- Lets a finger steady a hand drill while its shaft turns and feeds forward inside the ring.
- Shaft: 9.94 mm diameter, ground steel, with 44 mm free. Two rings share it and must keep at least 20 mm of travel between them.
- End stops: a hexagon collar, 12 mm across flats, at one end; a flat brass face, 12 mm diameter, at the other. The ring must not pass or jam on either.
- Load: light side force from one finger; slow turning by hand.
- Damp hands, dust and fine chips; a drop of oil now and then.
- 20,000 a year, two for each tool.

Two rings may take up 24 mm of the shaft at most. At 10 mm each they leave 24 mm of travel and still give a fingertip room.

At this number a plain ring is quickest turned from free-cutting steel bar, reamed, parted off and tumbled. The steel is 11SMnPb30.

The bore is 10.00 mm, which gives 0.06 mm of play: free to turn and slide, with little rattle. It has a 0.5 mm chamfer at both ends, so the mouth is 11 mm wide. That is less than the 12 mm stops, so the ring can't climb over them.

The outside is 16 mm, leaving a 3 mm wall. Its edges are rounded to 0.8 mm, since the finger presses on them for as long as the drilling lasts.

The model, in FreeCAD:

```python
"""Finger ring."""

import FreeCAD as App
import Part
from FreeCAD import Vector

CORNER = 0.5
RING_D, RING_BORE, RING_L, RING_EDGE = 16, 10, 10, 0.8

ring = Part.makeCylinder(RING_D / 2, RING_L)
rims = [e for e in ring.Edges if isinstance(e.Curve, Part.Circle)]
ring = ring.makeFillet(RING_EDGE, rims)

ring = ring.cut(Part.makeCylinder(RING_BORE / 2, RING_L + 2, Vector(0, 0, -1)))
bore_rims = [
    e
    for e in ring.Edges
    if isinstance(e.Curve, Part.Circle) and abs(e.Curve.Radius - RING_BORE / 2) < 1e-6
]
result = ring.makeChamfer(CORNER, bore_rims)
Part.show(result)
```
